Dirty water from a floor scrubber collects in a tank ahead of its column tube. Datum: the tube's axis and the tank cradle's floor.
- Tube: 42 mm in diameter. A 3 mm lead runs up beside it, 25 left and 10 behind, and from 593 up it wears the bin's sleeve, 49 mm in diameter. The bin stays on, so the tank is lifted and tipped forward, off the tube.
- Cradle: inside, ±87 wide and 96 ahead at its floor; ±103 and 116 at 107 up. Higher up, ±107 and 125 ahead.
- The other tank leaves 24 behind the axis up to 215, 30 at 325, 48 at 420. From 555 up, a bin leaves 27.
- Riser pipe: 22 mm, from below, 59 left, 28 ahead.
- Suction port: a 40 mm stub toward the tube, 540 up.
- Neck: 40 mm outside for a soft cap, 57 ahead, from 618 to 640 up. A 28 mm float unit drops through it.
- At least 5 litres, column leaning back 29 degrees.
- 0.1 bar suction; detergent.
- Carried by hand to a drain, with a visible level mark.
- 600 a year.

A closed, hollow body with a neck suits rotation moulding, and at 600 a year its simple tool is easier to repay than a blow mould. HDPE resists detergent and can be welded to the riser and the port's stub. The wall is 3.5 mm, and the mould parts along the widest line.

The body wraps round the tube with a groove of 27 mm radius, 6 mm clear of it. This uses the room on both sides of the column. With some 180 cm² inside over 400 mm of height, it holds about 7 litres.

Suction presses the walls inward, so the side walls are bowed, and groove and front panel stiffen them further. Whether that is enough at 0.1 bar is to be tested. The sunken panel is also the hand hold, deepest at its top.

The neck has a 32 mm bore for the float unit. The holes for riser and stub are drilled afterwards, 0.1 mm over size. A level mark is engraved 0.6 mm deep on the front.

The model, in CadQuery:

```python
"""Front tank. x is left, y to the rear and z up along the tube's axis; the cradle's floor is at z = 195."""

import math
import cadquery as cq

SIDES = (1, -1)  # left, right


def sin(a):
    return math.sin(math.radians(a))


def cos(a):
    return math.cos(math.radians(a))


def tan(a):
    return math.tan(math.radians(a))


TANK_WALL = 3.5
TANK_FOOT = 195
CHANNEL_R = 27
FRONT_TANK_EDGES = (10, 9)
FRONT_TANK = [(TANK_FOOT, 84, -94, 21, (5, 2.8), -6), (300, 99, -113, 21, (5, 2.8), -6), (410, 101, -117, 21, (5, 2.8), -6), (520, 98, -113, 26, (5, 2.8), 0), (605, 94, -105, 42, (5, 2.8), 12),
              (675, 88, -98, 50, (5, 2.8), 18), (730, 81, -93, 34, (5, 2.8), 2), (770, 73, -90, 0, (4, 2.8), -30), (792, 65, -88, -22, (4, 3), -50), (813, 54, -84, -31, (3, 3), -57)]
PANEL_FLOOR = [(240, 86, -97, 20, 2.4, -6), (330, 94, -108, 20, 2.4, -6), (430, 95, -110, 20, 2.4, -6), (560, 91, -103, 20, 2.4, -6), (690, 82, -91, 20, 2.4, -6), (745, 77, -82, 20, 2.4, -6), (800, 70, -66, 20, 2.4, -6)]
PANEL = [(0, 275), (19, 292), (32, 350), (46, 445), (54, 557), (54, 658), (48, 730), (33, 762), (0, 773)]  # half width, z
RISER_AT = (59, -28)
RISER_D = 22
PORT_Z = 735
STUB_D = 40
TICK = (12, 1.6, 0.6)
FRONT_TICK_Z = 575
NECK_D = 40
NECK_BORE = 32


def eased(rows, steps, count):
    """Rows at even steps, on curves through the given ones that never overshoot them."""
    rates = [[(v - u) / h for u, v in zip(a, b)] for a, b, h in zip(rows, rows[1:], steps)]
    slopes = [rates[0], *([2 * p * q / (p + q) if p * q > 0 else 0 for p, q in zip(a, b)] for a, b in zip(rates, rates[1:])), rates[-1]]
    out = []
    for i in range(count):
        s, k = i * sum(steps) / (count - 1), 0
        while k < len(steps) - 1 and s > steps[k]:
            s, k = s - steps[k], k + 1
        t, h = s / steps[k], steps[k]
        out.append([(1 + 2 * t) * (1 - t) ** 2 * a + t * (1 - t) ** 2 * h * p + t * t * (3 - 2 * t) * b + t * t * (t - 1) * h * q for a, b, p, q in zip(rows[k], rows[k + 1], slopes[k], slopes[k + 1])])
    return out


def half_oval(points, ways):
    """A spline through evenly spaced points, with given directions at its ends."""
    step = sum((b - a).Length for a, b in zip(points, points[1:])) / (len(points) - 1)
    return cq.Edge.makeSpline(points, tangents=[way.normalized() * step for way in ways], parameters=list(range(len(points))), scale=False)


def section(z, half, front, back, n_back, n_front, mid, slope):
    """The two halves of a full oval at height z, widest at y = mid; both lean in from there by slope, the draft."""
    edges = []
    for deep, power in ((back - mid, n_back), (front - mid, n_front)):
        lean = min(slope * abs(deep), 0.6 * half)
        turns = [k * 0.45 for k in range(401)]
        rise = [abs(sin(t)) ** (2 / power) if 0 < k < 400 else 0 for k, t in enumerate(turns)]
        fine = [cq.Vector((half - lean * r) * math.copysign(abs(cos(t)) ** (2 / power), cos(t)), mid + deep * r, z) for t, r in zip(turns, rise)]
        run = [0]
        for a, b in zip(fine, fine[1:]):
            run.append(run[-1] + (b - a).Length)
        points = [fine[0]]
        for k in range(1, 12):
            s = run[-1] * k / 12
            i = sum(r <= s for r in run) - 1
            points.append(fine[i] + (fine[i + 1] - fine[i]) * ((s - run[i]) / (run[i + 1] - run[i])))
        points.append(fine[-1])
        edges.append(half_oval(points, [cq.Vector(-lean, way * deep, 0) for way in (1, -1)]))
    return edges


def laid(rows, ends=(0, 0)):
    """The rows of a column body at even steps. ends: the edge radius of each closed end; 0 leaves it open."""
    rows = [(*r[:4], *(r[4] if isinstance(r[4], tuple) else (r[4], r[4])), r[5]) for r in rows]
    for way, r in zip(SIDES, ends):
        first, second, *rest = rows[::way]
        along = lambda z: [u + (v - u) * (z - first[0]) / (second[0] - first[0]) for u, v in zip(first, second)]
        tip = [(z, half - edge, front + edge, back - edge, *more) for a in (10, 25, 45, 65, 90) for edge in [r * (1 - sin(a))] for z, half, front, back, *more in [along(first[0] + way * r * (cos(10) - cos(a)))]]
        rows = [*(tip if r else [first]), second, *rest][::way]
    steps = [math.hypot(b[0] - a[0], max(abs(v - u) for u, v in zip(a[1:4], b[1:4]))) ** 0.5 for a, b in zip(rows, rows[1:])]
    return eased(rows, steps, 3 * len(rows) - 2)


def lining(sections, wall, ends):
    """The sections a wall's thickness inside these, square to the surface. An open end runs on a little."""
    last, count, halves = len(sections) - 1, 16, []
    for side, edges in zip(SIDES, zip(*sections)):
        grid = [[edge.positionAt(12 * k / count, mode="parameter") for k in range(count + 1)] for edge in edges]
        halves.append([])
        for i, (edge, row) in enumerate(zip(edges, grid)):
            ways = [cq.Vector(0, side, 0), *(edge.tangentAt(12 * k / count, mode="parameter") for k in range(1, count)), cq.Vector(0, -side, 0)]
            points = [p + (b - a).cross(way).normalized() * side * wall for p, way, a, b in zip(row, ways, grid[max(i - 1, 0)], grid[min(i + 1, last)])]
            if i in (0, last):
                z = row[0].z + (wall if ends[i > 0] else -1) * SIDES[i > 0]
                points = [cq.Vector(p.x, p.y, z) for p in points]
            halves[-1].append(half_oval(points, [edge.tangentAt(0), edge.tangentAt(1)]))
    return zip(*halves)


def body(rows, wall=0.0, ends=(0, 0)):
    """A smooth solid along z through rows (z, half width, front, back, fullness, widest line), or the room inside its wall."""
    sections = [section(*row, tan(2)) for row in laid(rows, ends)]
    return cq.Solid.makeLoft([cq.Wire.assembleEdges(edges) for edges in (lining(sections, wall, ends) if wall else sections)])


def panel_edge(grow, y):
    """The panel's outline at y, grown outwards."""
    corners = PANEL + [(-x, z) for x, z in PANEL[-2:0:-1]]
    edge, count = cq.Edge.makeSpline([cq.Vector(x, y, z) for x, z in corners], periodic=True), 60
    spots = [k / count - sin(720 * k / count) / 20 for k in range(count)]  # closer together at the tips
    points = [edge.positionAt(t) + edge.tangentAt(t).cross(cq.Vector(0, -grow, 0)) for t in spots]
    return cq.Wire.assembleEdges([cq.Edge.makeSpline(points, periodic=True, parameters=list(range(count + 1)))])


def panel(wall):
    """The sunken panel on the front tank, a hand hold at its top."""
    drafted = cq.Solid.makeLoft([panel_edge(wall - 5, -55), panel_edge(wall - 5 + 80 * tan(12), -55 - 80)], True)
    pocket = cq.Workplane(obj=drafted).cut(cq.Workplane(obj=body(PANEL_FLOOR, wall)))
    if wall:
        pocket = pocket.edges().filter(lambda e: e.IsClosed() and e.Center().y > -125).fillet(wall)
    return pocket


def channel(grow):
    """The front tank's groove for the column tube."""
    r = CHANNEL_R + grow
    return (
        cq.Workplane("XY", origin=(0, 0, 100))
        .polyline([(r + 4, 80), (r, -r), (-r, -r), (-r - 4, 80)])
        .close()
        .extrude(800)
        .edges("|Z and <Y")
        .fillet(r - 1)
    )


DIRTY_NECK, DIRTY_NECK_H = (0, FRONT_TANK[-1][-1], FRONT_TANK[-1][0]), 22


def hollowed(outside, room):
    """The wall between a tank's outside and its room, open at the top of its neck."""
    x, y, z = DIRTY_NECK
    mouth = cq.Workplane("XY", origin=(x, y, z + DIRTY_NECK_H)).circle(NECK_BORE / 2).extrude(-TANK_WALL)
    faces = mouth.faces("%CYLINDER").vals()
    for skin, end in ((outside, ">Z"), (room, "<Z")):
        *sides, top = skin.faces().sort(lambda f: f.Center().z).vals()
        faces += [*sides, cq.Face.makeFromWires(top.outerWire(), [mouth.faces(end).val().outerWire()])]
    return cq.Workplane(obj=cq.Solid.makeSolid(cq.Shell.makeShell(faces)))


def front_tank_form(wall):
    r = NECK_D / 2 - wall
    foot = [(r + wall, -12), (r + wall, -1.4 * wall), (r, -0.4 * wall)] if wall else [(r, -12)]
    neck = (
        cq.Workplane("XZ", origin=DIRTY_NECK)
        .polyline([(0, -12), *foot, (r, DIRTY_NECK_H - wall), (0, DIRTY_NECK_H - wall)])
        .close()
        .revolve(360, (0, 0, 0), (0, 1, 0))
    )
    return (
        cq.Workplane(obj=body(FRONT_TANK, wall, FRONT_TANK_EDGES))
        .cut(panel(0.95 * wall))
        .edges()
        .sort(lambda e: e.Length())[-1]
        .fillet(max(TANK_WALL - wall, 1))  # the panel's rim
        .cut(channel(wall))
        .union(neck)
    )


def front_tick(form):
    """A level mark, engraved where a line from outside meets a tank."""
    line = cq.Edge.makeLine(cq.Vector(0, -200, FRONT_TICK_Z), cq.Vector(0, -60, FRONT_TICK_Z))
    point = line.intersect(form.val()).Edges()[0].startPoint()
    spot = cq.Vertex.makeVertex(*point.toTuple())
    normal = min(form.faces().vals(), key=lambda f: f.distance(spot)).normalAt(point)
    return (
        cq.Workplane(cq.Plane(point, cq.Vector(0, 0, 1).cross(normal), normal))
        .workplane(offset=-TICK[2])
        .slot2D(*TICK[:2])
        .extrude(2)
    )


outside = front_tank_form(0)
air_port = cq.Workplane("XZ", origin=(0, 14 - CHANNEL_R, PORT_Z)).circle((STUB_D + 0.1) / 2).extrude(22)
riser_hole = cq.Workplane("XY", origin=(*RISER_AT, TANK_FOOT - 1)).circle((RISER_D + 0.1) / 2).extrude(7)

result = (
    hollowed(outside, front_tank_form(TANK_WALL))
    .cut(front_tick(outside))
    .cut(air_port)  # the air leaves into the column tube
    .cut(riser_hole)
)
```
